Two lithium cells keep a robot's position counts while it is switched off. They need a removable carrier that also closes the opening in the connector box behind the base. Behind that opening lies a grease port, so a gun has to get in.

Datum is the opening's lower left corner, seen from outside. The opening is 52 mm wide and 124 high. The box has M4 nuts at x = -7 and 59, at heights -4, 62 and 128. A rubber gasket, 1.7 mm thick when squeezed, lies between.

Each cell is 26 mm across, 50 long and weighs 55 g. It sits in a loop clamp about 31 mm across with one M5 screw, 21 mm from the cell's axis. The cells must pass through the opening with their carrier. To the right, a connector starts at x = 67; below, an air fitting reaches up to -24.

Dust and spray outside; 400 a year.

Side by side, two clamps of 31 mm need 62, and the opening has 52. One above the other, the cells take 100 of its 124 mm. So both stand upright in one column, with their M5 holes at x = 38 and heights 33 and 91. The cells then fill 8 to 58 and 66 to 116, and go in and out with the plate.

The carrier is a flat plate, 78 x 148 mm with 6 mm corners. It covers the opening by 13 mm at the sides and 12 at the ends, which gives the gasket its seat, and stops 2 mm short of the connector. Six 4.5 mm holes match the nuts.

The load is about 1 N, so stiffness against the gasket decides the thickness: 2 mm of DC01 steel, with screws 66 mm apart up the long sides. It is laser cut and powder coated. The M5 holes are 5.5 mm, and take sealing washers under the bolt heads.

The model, in FreeCAD:

```python
"""Cell hatch, seen from outside with y up. The opening's lower left corner, the brief's datum, is at (-68, 84) here; the gasket lies against z = 0."""

import FreeCAD as App
import Part
from FreeCAD import Vector

CLEAR = {3: 3.4, 4: 4.5, 5: 5.5, 6: 6.6, 8: 9, 10: 11}
SHEET = 2
CELL_SCREWS = [(-30, 117), (-30, 175)]  # carries the cells
# a sheet on a rubber gasket, with six M4 screws
outside = ((-81, -3), (72, 220))
screws = [(y, z) for y in (-75, -9) for z in (80, 146, 212)]


def oblong(xs, ys, r):
    blank = Part.makeBox(xs[1] - xs[0], ys[1] - ys[0], SHEET, Vector(xs[0], ys[0], 0))
    corners = [e for e in blank.Edges if e.BoundBox.ZLength > SHEET / 2]
    return blank.makeFillet(r, corners)


def pierced(shape, *sets):
    """A flat outline with round holes: (diameter, places)."""
    drills = [
        Part.makeCylinder(d / 2, SHEET + 2, Vector(x, y, -1))
        for d, spots in sets
        for x, y in spots
    ]
    return shape.cut(drills)


result = pierced(oblong(*outside, 6), (CLEAR[4], screws), (CLEAR[5], CELL_SCREWS))
Part.show(result)
```
